- Job: the rearmost of three cross beams under an aircraft's cargo floor; it also ties the floor to the belly skin.
- Datum: x from the centreline, y aft, z up from the ground; the beam's front face is at y = 1040.
- Floor sheet: underside level at z = 735, ending at y = 1064.
- Belly skin: inner face at z = 687.3 at the beam's front, rising 0.135 per mm aft.
- Side walls: inner faces at x = ±939.
- Load: its share of 100 kg of spread cargo at 3.8 g, 710 N spread over the width, with a factor of 1.5.
- Dry inside, some condensation.
- 48 a year.

There are only 47.7 mm between floor and skin, over a span of 1,878 mm, so depth is scarce and the metal belongs at the top and bottom. A channel folded from 2 mm 6061-T6 does that, with 20 mm flanges all facing aft. The bottom flange is folded to the skin's slope.

Bending is 710 × 1.878 / 8 = 167 N m. With its rounded bends and sloped flange, the section has about 43,700 mm⁴ at a lightening hole, and 38,700 mm⁴ at midspan, where a rivet hole pierces each flange. There the stress is 101 MPa, or 151 MPa with the factor, against a yield of 276 MPa.

Twelve 20 mm holes, 140 mm apart, lighten the web along its middle, where bending stress is low. Five 3.2 mm rivets hold the floor, five the skin and one each wall. Their holes are drilled after folding, so the bends can't shift them.

CAD program (build123d, mm):

```python
"""Rear floor beam."""

import math
from dataclasses import dataclass
from build123d import *

SKIN = 0.5
FRAME = 1.0
BEND = 3  # inside radius of a bend, in thicknesses
TAB, TAB_RIVET = 20, 12  # height of a flange and of its rivet line, from the back of the web
RIVET = 3.2
RIVET_PLAY = 0.1
HALF = 940
FIREWALL_Y = -400
BELLY = [(2480, 925), (1450, 742, 9000), (900, 668, 4000), (620, 641, 4000), (-40, 608, 2600), (FIREWALL_Y, 650)]
INSIDE = HALF - FRAME
FRAME_RIVETS = (-840, -420, 0, 420, 840)
FRAME_FLANGE = 915
FLOOR_Z = 735
FLOOR_FRAMES = (480, 760, 1040)
FLOOR_BEAM_GAUGE = 2
WING_SPAR_Y = 200
TIE_DOWN_X = 600


def right_of(a, b):
    """The unit vector to the right of the way from a to b."""
    length = math.dist(a[:2], b[:2])
    return Vector(b[1] - a[1], a[0] - b[0]) / length


def turning(a, b, c):
    """The angle in radians by which the outline turns right at b."""
    p, q = right_of(a, b), right_of(b, c)
    return math.atan2(p.Y * q.X - p.X * q.Y, p.dot(q))


def inset(corners, depth, closed=False):
    """The parallel outline at that depth into the metal."""
    out, last = [], len(corners) - 1
    for k, here in enumerate(corners):
        before, after = corners[k - 1], corners[(k + 1) % len(corners)]
        p = right_of(before, here) if k or closed else right_of(here, after)
        q = right_of(here, after) if k < last or closed else p
        moved = Vector(*here[:2]) + (p + q) * (depth / (1 + p.dot(q)))
        radius = [max(here[2] - depth * math.copysign(1, turning(before, here, after)), 0)] if here[2:] else []
        out.append((moved.X, moved.Y, *radius))
    return out


def outline(corners):
    """A face inside the corners, each rounded by its radius."""
    ends = []
    for before, here, after in zip(corners[-1:] + corners, corners, corners[1:] + corners[:1]):
        point, radius = Vector(*here[:2]), sum(here[2:])
        angle = turning(before, here, after)
        reach = radius * math.tan(abs(angle) / 2)
        ends.append((point + (Vector(*before[:2]) - point).normalized() * reach, point + (Vector(*after[:2]) - point).normalized() * reach, math.copysign(radius, angle)))
    with BuildSketch(mode=Mode.PRIVATE) as sketch:
        with BuildLine():
            for (start, end, radius), following in zip(ends, ends[1:] + ends[:1]):
                if radius:
                    RadiusArc(start, end, radius)
                Line(end, following[0])
        make_face()
    return sketch.sketch


def strip(corners, gauge):
    """The section of a bent or rolled sheet whose outer face follows the corners."""
    return outline(corners + inset(corners, gauge)[::-1])


def flat_at(corners, k, y, depth=0.0):
    """The point at y on the k-th straight of a (y, z) outline, at that depth under it."""
    (y0, z0), (y1, z1) = corners[k][:2], corners[k + 1][:2]
    point = Vector(y, z0 + (z1 - z0) * (y - y0) / (y1 - y0)) + right_of(corners[k], corners[k + 1]) * depth
    return point.X, point.Y


def straight_at(corners, y):
    return next(k for k, (a, b) in enumerate(zip(corners, corners[1:])) if min(a[0], b[0]) <= y <= max(a[0], b[0]))


def level(corners, y, depth=0.0):
    """Height and slope at y of the face that lies at that depth under a (y, z) outline."""
    (y0, z0), (y1, z1) = (flat_at(corners, straight_at(corners, y), y + step, depth) for step in (0, 1))
    slope = (z1 - z0) / (y1 - y0)
    return z0 + slope * (y - y0), slope


def spot(at, outward):
    """The place of a fastener: its head bears at this point and faces outward."""
    return Plane(at, z_dir=outward).location


def on_flat(corners, k, x, y, depth=0.0):
    """A fastener's place on the k-th straight of a (y, z) outline."""
    inward = right_of(corners[k], corners[k + 1])
    return spot((x, *flat_at(corners, k, y, depth)), (0, -inward.X, -inward.Y))


def on_skin(corners, x, y, depth=0.0):
    return on_flat(corners, straight_at(corners, y), x, y, depth)


def way(place):
    return place.z_axis.direction


def mirrored(place, side):
    """The same fastener's place on the side given."""
    return spot((side * place.position.X, place.position.Y, place.position.Z), (side * way(place).X, way(place).Y, way(place).Z))


def both_sides(places):
    return [mirrored(place, side) for side in (1, -1) for place in places]


def drills(places, d, depth=14):
    """Cutters for holes at these places, for add(..., mode=Mode.SUBTRACT)."""
    bit = Solid.make_cylinder(d / 2, depth + 3, Plane.XY.offset(-depth))
    return [bit.moved(place) for place in places]


def rivet_holes(places, d=RIVET):
    return drills(places, d + RIVET_PLAY, 9)


def setback(gauge):
    """How far a web's edge lies inside the outer face of its flange."""
    return (BEND + 1) * gauge + 1


def flange(a, b, gauge, height=TAB, web=Plane.YZ, lean=0):
    """A flange bent up from a web that lies on that plane; its outer face runs from a to b, and leans over the web by that slope."""
    section = Plane(web.from_local_coords(a), x_dir=web.from_local_coords(right_of(a, b)) - web.origin, z_dir=web.from_local_coords(a) - web.from_local_coords(b))
    up = math.copysign(1, section.y_dir.dot(web.z_dir))
    corners = [(setback(gauge) + 1, 0), (0, 0, (BEND + 1) * gauge), (lean * height, up * height)]
    return Solid.extrude(section * strip(corners if up > 0 else corners[::-1], gauge).face(), web.from_local_coords(b) - web.from_local_coords(a))


def oblong(u0, u1, v0, v1, radius=0):
    return [(u, v, radius) for u, v in ((u0, v0), (u0, v1), (u1, v1), (u1, v0))]


def plate(plane, corners, gauge, rounds=(), windows=(), flanges=(), holes=()):
    """A web on that plane, pierced by round holes (u, v, diameter) and windows, with flanges (from, to[, height, lean]) folded toward its normal."""
    with BuildPart() as piece:
        with BuildSketch(plane):
            add(outline(corners))
            for window in windows:
                add(outline(window), mode=Mode.SUBTRACT)
            for u, v, d in rounds:
                with Locations((u, v)):
                    Circle(d / 2, mode=Mode.SUBTRACT)
        extrude(amount=gauge, dir=plane.z_dir)
        for a, b, *form in flanges:
            height, lean = form or (TAB, 0)
            add(flange(a, b, gauge, height, plane, lean))
        if holes:
            add(holes, mode=Mode.SUBTRACT)
    return piece.part


def facing_aft(y):
    """A plane across the aircraft; its first coordinate runs toward the right wing."""
    return Plane((0, y, 0), x_dir=(-1, 0, 0), z_dir=(0, 1, 0))


X = Vector(1, 0, 0)
UP = (0, 0, 1)
MAIN_Y = WING_SPAR_Y
FLOOR_TOP = FLOOR_Z + FRAME


@dataclass(frozen=True, eq=False)
class Frame:
    """A web across the body with a flange on each edge, folded aft."""
    y: float
    top: tuple  # height, slope
    wall_rivets: tuple  # heights
    gauge: float = FRAME
    top_flange: float = TAB
    bottom: tuple = None  # if it doesn't stand on the belly

    def side_rivets(self):
        return [spot((HALF, self.y + TAB_RIVET, z), X) for z in self.wall_rivets]

    def belly_rivets(self):
        return [] if self.bottom else [on_skin(BELLY, x, self.y + TAB_RIVET) for x in FRAME_RIVETS]

    def make(self, rounds=(), windows=(), holes=()):
        (low, rise), (high, climb), back, end = self.bottom or level(BELLY, self.y, SKIN), self.top, setback(self.gauge), FRAME_FLANGE
        sides = [((-INSIDE, low + 12), (-INSIDE, high - 12)), ((INSIDE, high - 12), (INSIDE, low + 12))]
        flanges = sides + [((-end, high), (end, high), self.top_flange, -climb), ((end, low), (-end, low), TAB, rise)]
        holes = [*holes, *drills(both_sides(self.side_rivets()) + self.belly_rivets(), RIVET + RIVET_PLAY, 4)]
        return plate(facing_aft(self.y), oblong(back - INSIDE, INSIDE - back, low + back + rise * self.gauge, high - back, 3), self.gauge, rounds, windows, flanges, holes)


FLOOR_BEAMS = [Frame(y, (FLOOR_Z, 0), heights, FLOOR_BEAM_GAUGE) for y, heights in zip(FLOOR_FRAMES, ((656, 685, 713), (676, 713), (711,)))]
TIE_DOWNS = [(side * TIE_DOWN_X, y) for side in (1, -1) for y in (MAIN_Y + 40, FLOOR_FRAMES[1] + TAB_RIVET)]


def floor_rivets(frame):
    return [spot((x, frame.y + TAB_RIVET, FLOOR_TOP), UP) for x in FRAME_RIVETS]


def tie_down_rivets():
    return [spot((s * 22, 0, 2), UP) for s in (1, -1)]


def tie_down_places(y):
    return [Pos(x, y, FLOOR_TOP) * p for x, at in TIE_DOWNS if at == y for p in tie_down_rivets()]


frame = FLOOR_BEAMS[2]

depth = FLOOR_Z - level(BELLY, frame.y)[0]

result = frame.make([(x, FLOOR_Z - depth / 2, round(depth) - 28) for x in range(-770, 771, 140)], holes=rivet_holes(floor_rivets(frame) + tie_down_places(frame.y + TAB_RIVET)))
```
